Seal between a robot's belly tray and the battery hatch beneath it.
- Datum: the middle of the opening.
- Opening in the tray: 390 × 270 mm.
- Hatch: 446 × 326 mm, 2 mm aluminium, so it bends if the seal is stiff.
- Twelve M5 screws, at (±64, ±150), (±192, ±150) and (±209, ±55) mm. Each passes a metal spacer, Ø16 and 2 mm high, that sets the gap, and goes up into an open clinch nut in the tray's floor.
- It stays on the hatch when the battery comes down, and is opened and closed for years.
- Splash from wet floors, grit, cold; IP54.
- 40 a year.

The spacers fix the gap at 2 mm, so I take 3 mm foam, which is squeezed by a third. That takes up waves in the folded tray, and soft closed-cell EPDM does it without bowing a 2 mm hatch between its screws. It also stands water and cold.

The ring starts at the opening's edge and ends 1 mm inside the hatch's, 27 mm wide, so nothing hangs out to be torn off. The spacers sit in Ø16 holes in the foam. Inside them at least 6 mm of unbroken foam runs right round the opening, so water that creeps in round a spacer still doesn't reach the opening. The foam can't stop water that climbs a screw's thread, because the nuts are open to the tray. So the threads get sealant, afresh each time the hatch is closed.

It is laser-cut from sheet in one piece. Strips would be cheaper in foam, but they leave four joints at the corners, and a die isn't worth making for 40 a year. It is glued to the hatch, and comes down with it.

CAD program (build123d, mm):

```python
"""Hatch gasket."""

import math
from build123d import *

GASKET_T = 3
SPACER_D = 16
HATCH_OPENING, HATCH_LAP = (195, 135), 26  # half the opening's length and width, and a lap: the foam reaches 1 beyond it, and the hatch 2
HATCH_SCREWS = [(s * x, k * y) for x, y in ((64, 150), (192, 150), (209, 55)) for s in (-1, 1) for k in (-1, 1)]
UP = Vector(0, 0, 1)
CUT = Mode.SUBTRACT


def outline(points, r=0):
    """A face through corners (x, y), each rounded by r or by its own third number."""
    corners, runs = [Vector(p[0], p[1]) for p in points], []
    for k, p in enumerate(corners):
        radius = points[k][2] if len(points[k]) > 2 else r
        a, b = (corners[k - 1] - p).normalized(), (corners[(k + 1) % len(corners)] - p).normalized()
        half = math.radians(a.get_angle(b)) / 2
        runs.append((p + a * (radius / math.tan(half)), p + (a + b).normalized() * (radius / math.sin(half) - radius), p + b * (radius / math.tan(half))) if radius else (p,))
    edges = []
    for run, following in zip(runs, runs[1:] + runs[:1]):
        edges += [Edge.make_three_point_arc(*run)] if len(run) > 1 else []
        edges += [Edge.make_line(run[-1], following[0])] if (run[-1] - following[0]).length > 1e-5 else []
    return Face(Wire(edges))


def oblong(x0, x1, y0, y1, r=0):
    return outline([(x0, y0), (x1, y0), (x1, y1), (x0, y1)], r)


def slab(face, start, stop, plane=Plane.XY, mode=Mode.ADD):
    """Extrudes a sketch on plane from one height to another."""
    return extrude(plane.offset(start) * face, stop - start, dir=plane.z_dir, mode=mode)


def pegs(points, way, d, length, mode=Mode.ADD):
    add([Solid.make_cylinder(d / 2, length, Plane(origin=Vector(p), z_dir=way)) for p in points], mode=mode)


def holes(points, way, d, depth):
    """Holes that start at points and run along way."""
    pegs(points, way, d, depth, CUT)


def at_z(points, z):
    return [(p[0], p[1], z) for p in points]


def hatch_face(lap):
    x, y = (half + lap for half in HATCH_OPENING)
    return oblong(-x, x, -y, y, 6 + lap / 3)


with BuildPart() as part:
    slab(hatch_face(HATCH_LAP + 1) - hatch_face(0), 0, GASKET_T)
    holes(at_z(HATCH_SCREWS, 0), UP, SPACER_D, GASKET_T)

result = part.part
```
